- Carries current from a bimetal strip to a screw terminal, and lets a set screw tilt the strip's foot.
- Datum: the set screw's axis (x = 0) and the strip's top face (y = 0); x forward, y up.
- The strip is 6 mm wide, and its foot lies from x −2.4 to 3.6. It is joined on from below.
- The M2.5 screw pushes down over the foot and moves it 0.15 mm either way. The bracket must push back.
- Two jaws in the plastic frame can grip it at x 11.6 to 13.1 and 17.5 to 19.0, centred on y 3.7.
- The terminal's cage, 5.0 mm wide inside, spans y 5.6 to 13.6. The wire is pressed on a face at x 20.7.
- Tightening, at 2 N·m, must not shift the strip.
- The compartment is 7 mm wide.
- 10 A continuous, 14.5 A for up to an hour. Make 500,000 a year.

This piece must conduct at one end and spring at the other. Copper strip would soon take a set under the screw, so I use brass C260, rolled hard (H04), 1.2 mm thick and 6.8 mm wide, cropped and bent with inside radii of one thickness.

The stretch in the jaws keeps its full width. The jaws take the terminal's forces there, before they reach the strip. Between jaws and foot the bracket narrows to 3.0 mm over a length of 7 mm. This neck is less than half as stiff as the full strip, so the bending stays in it when the screw turns. Its 3.6 mm² carry 10 A at 2.8 A/mm².

A slanted step brings the foot 3.1 mm below the jaws when the screw holds it at mid-setting. A foot bent to just that height only touches the screw there and does not push back: if the screw is backed off by 0.15 mm, the foot stays behind. So the bend at the top of the step is opened by 1.2°, from 36.4° to 35.2°. The free foot stands 0.19 mm higher at the screw, 8.9 mm from that bend, and presses on it at every setting. At the lowest one it is bent down by 0.19 + 0.15 = 0.34 mm. With the strip's give between the jaws counted, this takes some 24 N, and the neck's root bears 24 N × 10.9 mm / 0.72 mm³, about 360 MPa. Half-hard brass would be at its limit; hard brass yields at about 435 MPa. At the other end the strip turns up into a tongue, notched to 4.8 mm over its last 9 mm so that the cage can slide across it.

The part in CadQuery (millimetres):

```python
"""Bimetal bracket, drawn free of its set screw and otherwise where it sits in the breaker: the brief's datum lies at x 5.6, y 63.4."""

import cadquery as cq

PHASE, NEUTRAL = SIDES = (1, -1)
PLAY = 0.1
WALL = 1.2
HEIGHT = 81
TONGUE_X = {PHASE: 26.3, NEUTRAL: 30.1}
TERMINAL_Y = (8, HEIGHT - 8)
CAGE_H = 8
END_WALL = TERMINAL_Y[0] - CAGE_H / 2 - PLAY
POCKET_Y = TERMINAL_Y[0] + CAGE_H / 2 + PLAY + WALL / 2
STRIP_T = 1.2
STRIP_W = 6.8
TONGUE_W = 4.8
TONGUE_END = 3.1
TONGUE_L = END_WALL + CAGE_H + 2 * PLAY - TONGUE_END
BIMETAL_X = (3.2, 43.5)
BIMETAL_Y = 62.6
BIMETAL_T = 0.8
BRACKET_Y = HEIGHT - POCKET_Y - (WALL + STRIP_T) / 2
NECK = (9.5, 16.5)
NECK_W = 3
NECK_SET = 1.2  # degrees by which the free foot stands up from its seat, to spring against the set screw
FOOT_TOP = BIMETAL_Y + BIMETAL_T + STRIP_T
PHASE_X = TONGUE_X[PHASE] + STRIP_T / 2
SEATED = [(PHASE_X, HEIGHT - TONGUE_END), (PHASE_X, BRACKET_Y), (14.5, BRACKET_Y), (10.3, FOOT_TOP - STRIP_T / 2), (BIMETAL_X[0], FOOT_TOP - STRIP_T / 2)]
BEND_X, BEND_Y = SEATED[2]  # the top of the step, where the bend is opened
STEP = cq.Plane.named("XY", (BEND_X, BEND_Y, 0)).rotated((0, 0, -NECK_SET))
BRACKET = SEATED[:3] + [STEP.toWorldCoords((x - BEND_X, y - BEND_Y)).toTuple()[:2] for x, y in SEATED[3:]]


def profile(path, t):
    """The edge view of a strip bent along a centre line, with the inner and outer corners of its bends."""
    points = [cq.Vector(*point) for point in path]
    headings = [(b - a).normalized() for a, b in zip(points, points[1:])]
    left, right, inner, outer = [], [], [], []
    for point, a, b in zip(points, headings[:1] + headings, headings + headings[-1:]):
        mitre = cq.Vector(0, 0, 1).cross(a + b) * (t / 2 / (1 + a.dot(b)))
        left.append(point + mitre)
        right.append(point - mitre)
    for i in range(1, len(points) - 1):
        turns_left = headings[i - 1].cross(headings[i]).z > 0
        inner.append(left[i] if turns_left else right[i])
        outer.append(right[i] if turns_left else left[i])
    return left + right[::-1], inner, outer


def conductor(path, t=STRIP_T):
    # A strip as wide as its compartment, narrowed where it passes through a cage
    outline, inner, outer = profile(path, t)
    strip = cq.Workplane("XY").polyline(outline).close().extrude(STRIP_W / 2, both=True)
    for corners, radius in ((inner, t), (outer, 2 * t)):
        edges = [
            strip.edges("|Z").edges(cq.selectors.NearestToPointSelector(corner.toTuple())).val()
            for corner in corners
        ]
        strip = strip.newObject(edges).fillet(radius)
    cage = (
        cq.Workplane("XY")
        .pushPoints([(*path[0], side * STRIP_W / 2) for side in SIDES])
        .box(2 * t, 2 * TONGUE_L, STRIP_W - TONGUE_W)
    )
    return strip.cut(cage)


neck = (
    cq.Workplane("XY")
    .pushPoints([(sum(NECK) / 2, BRACKET_Y, side * STRIP_W / 2) for side in SIDES])
    .box(NECK[1] - NECK[0], 10, STRIP_W - NECK_W)
)

result = conductor(BRACKET).cut(neck)
```
